Under an underwater vehicle's keel hangs a tool in a tube of 90 mm diameter, pitched 6.5 degrees nose down. You design the rearward of its two carriers; six a year.

Datum: the tool's axis, at the carrier's rear face. There the keel's flat underside is 144.6 mm above the axis, and forward it draws away from the axis at 6.5 degrees. Two M6 bolts pass the keel 19.7 mm forward of the rear face, 60 mm either side.

Three 5 mm rods parallel to the tool, at 51.5 mm radius with one on top, are welded to the carrier. The tube must slide in from ahead. Foam shells close round the carrier with a 116 mm bore, and leave a slot 48 mm wide above it.

On deck the vehicle's nose rests on those shells: up to 150 N upward. Keel, bolts and rods are 316 stainless, in sea water.

The tool wants a ring square to its axis, and the keel wants a flange parallel to itself. One 3 mm sheet of 316 does both with a single fold of 83.5 degrees, and it can be welded to the rods.

The ring is 116 mm outside, to fill the shells' bore. Its 90.6 mm bore lets the tube slide and still carries it. The three rod holes of 5.2 mm have more than 3.5 mm of metal on each side. A 44 mm neck rises through the 48 mm slot and has a window of 36 x 20 mm.

The flange folds forward at an inside radius of 4 mm and spreads to 138 mm, with 26 mm wide arms for the bolts. The upward push on deck presses the flange against the keel, which takes most of it off the arms. Even if all 150 N hung from one carrier's bolts, each arm would bend under 75 N x 38 mm = 2.9 N m, or 73 MPa.

CAD program (FreeCAD, mm):

```python
"""Rear hanger. x is up and z along the tool; the flange folds forward to lie under the keel."""

import math
import FreeCAD as App
import Part
from FreeCAD import Vector

CLEAR = {2.5: 2.9, 3: 3.4, 4: 4.5, 5: 5.5, 6: 6.6, 8: 9}  # ISO 273 clearance holes
BLEND = 4  # usual corner radius of the sheet's outline
FOLD_R = 4  # inside radius of the fold
YOKE_H = 66
KEEL_T = 3
KEEL_Z = -YOKE_H - KEEL_T
KEEL_ARM = 18
SKID_ARM = 26
TOOL_X, TOOL_Z, TOOL_PITCH = -150, -194, 6.5
TOOL_D = 90
TIE_R = 51.5
TIE_D = 5
HANGER_S, HANGER_T, HANGER_R, HANGER_BORE, HANGER_NECK = (165, 212), 3, 58, TOOL_D + 0.6, 44  # the tube bears in the hangers' bores
HANGER_WINDOW = (102, 36, 20)  # height, length, width
SKID_BOLT_X, SKID_BOLT_Y = (50, 97), 60

SIDES = (-1, 1)
SKID = App.Placement(Vector(TOOL_X, 0, TOOL_Z), App.Rotation(Vector(0, 1, 0), TOOL_PITCH))  # x along the tool, z up


def on_skid(s, y, w):
    return SKID.multVec(Vector(s, y, w))


def outline(points):
    """A polygon on the XY plane; a third number rounds that corner."""
    corners = []
    for i, (x, y, *radius) in enumerate(points):
        corner = Vector(x, y, 0)
        if not radius:
            corners.append([corner])
            continue
        r = radius[0]
        before, after = points[i - 1], points[(i + 1) % len(points)]
        a = (Vector(before[0], before[1], 0) - corner).normalize()
        b = (Vector(after[0], after[1], 0) - corner).normalize()
        half_angle = a.getAngle(b) / 2
        setback = r / math.tan(half_angle)
        middle = corner + (a + b).normalize() * (r / math.sin(half_angle) - r)
        corners.append([corner + a * setback, middle, corner + b * setback])
    edges = []
    for i, corner in enumerate(corners):
        start, end = corners[i - 1][-1], corner[0]
        if start.distanceToPoint(end) > 1e-6:
            edges.append(Part.LineSegment(start, end).toShape())
        if len(corner) == 3:
            edges.append(Part.Arc(*corner).toShape())
    return Part.Face(Part.Wire(edges))


def mirrored(half):
    """The corners of an outline that is alike on both sides of x = 0."""
    return half + [(-x, *rest) for x, *rest in half[::-1]]


def hanger_sizes(k):
    """Height of a hanger's bend above the tool's axis, and the way from that bend to its bolts."""
    slope, outer = math.radians(TOOL_PITCH), FOLD_R + HANGER_T
    w = (KEEL_Z - TOOL_Z - outer + (HANGER_S[k] + outer) * math.sin(slope)) / math.cos(slope)
    return w, SKID_BOLT_X[k] - on_skid(HANGER_S[k] + outer, 0, w).x


def hanger_web(k):
    w, neck = hanger_sizes(k)[0], HANGER_NECK / 2

    # The blend touches the ring and the side of the neck
    centre = Vector(math.sqrt((HANGER_R + BLEND) ** 2 - (neck + BLEND) ** 2), neck + BLEND, 0)
    on_neck = Vector(centre.x, neck, 0)
    on_ring = centre * (HANGER_R / (HANGER_R + BLEND))
    middle = centre + ((on_neck - centre) + (on_ring - centre)).normalize() * BLEND

    def across(p):
        return Vector(p.x, -p.y, 0)

    top = Vector(w, neck, 0)
    edges = [
        Part.LineSegment(across(top), top).toShape(),
        Part.LineSegment(top, on_neck).toShape(),
        Part.Arc(on_neck, middle, on_ring).toShape(),
        Part.Arc(on_ring, Vector(-HANGER_R, 0, 0), across(on_ring)).toShape(),
        Part.Arc(across(on_ring), across(middle), across(on_neck)).toShape(),
        Part.LineSegment(across(on_neck), across(top)).toShape(),
    ]
    web = Part.Face(Part.Wire(edges)).extrude(Vector(0, 0, HANGER_T))

    web = web.cut(Part.makeCylinder(HANGER_BORE / 2, HANGER_T + 2, Vector(0, 0, -1)))
    x, length, width = HANGER_WINDOW
    window = outline([(x + i * length / 2, j * width / 2, 2 * BLEND) for i, j in ((-1, -1), (1, -1), (1, 1), (-1, 1))])
    window.translate(Vector(0, 0, -1))
    web = web.cut(window.extrude(Vector(0, 0, HANGER_T + 2)))
    for turn in (0, 120, 240):
        a = math.radians(turn)
        place = Vector(TIE_R * math.cos(a), TIE_R * math.sin(a), -1)
        web = web.cut(Part.makeCylinder(TIE_D / 2 + 0.1, HANGER_T + 2, place))
    return web


def hanger_flange(k):
    reach, arm, end = hanger_sizes(k)[1], KEEL_ARM / 2, SKID_BOLT_Y + KEEL_ARM / 2
    half = [(HANGER_NECK / 2, 0), (HANGER_NECK / 2, reach - arm, 2), (end, reach - arm, BLEND), (end, reach - arm + SKID_ARM, BLEND)]
    flange = outline([(x, y, *rest) for y, x, *rest in mirrored(half)]).extrude(Vector(0, 0, HANGER_T))
    for side in SIDES:
        flange = flange.cut(Part.makeCylinder(CLEAR[6] / 2, HANGER_T + 2, Vector(reach, side * SKID_BOLT_Y, -1)))
    return flange


k = 0

w, outer, angle = hanger_sizes(k)[0], FOLD_R + HANGER_T, 90 - TOOL_PITCH
web = hanger_web(k)
end_face = max(web.Faces, key=lambda f: f.CenterOfMass.x)
bend = end_face.revolve(Vector(w, 0, outer), Vector(0, -1, 0), angle)
fold = App.Placement(Vector(w, 0, outer), App.Rotation(Vector(0, 1, 0), -angle))
fold = fold * App.Placement(Vector(0, 0, -outer), App.Rotation())
flange = hanger_flange(k).transformed(fold.toMatrix())

result = web.fuse(bend).fuse(flange).removeSplitter()
Part.show(result)
```
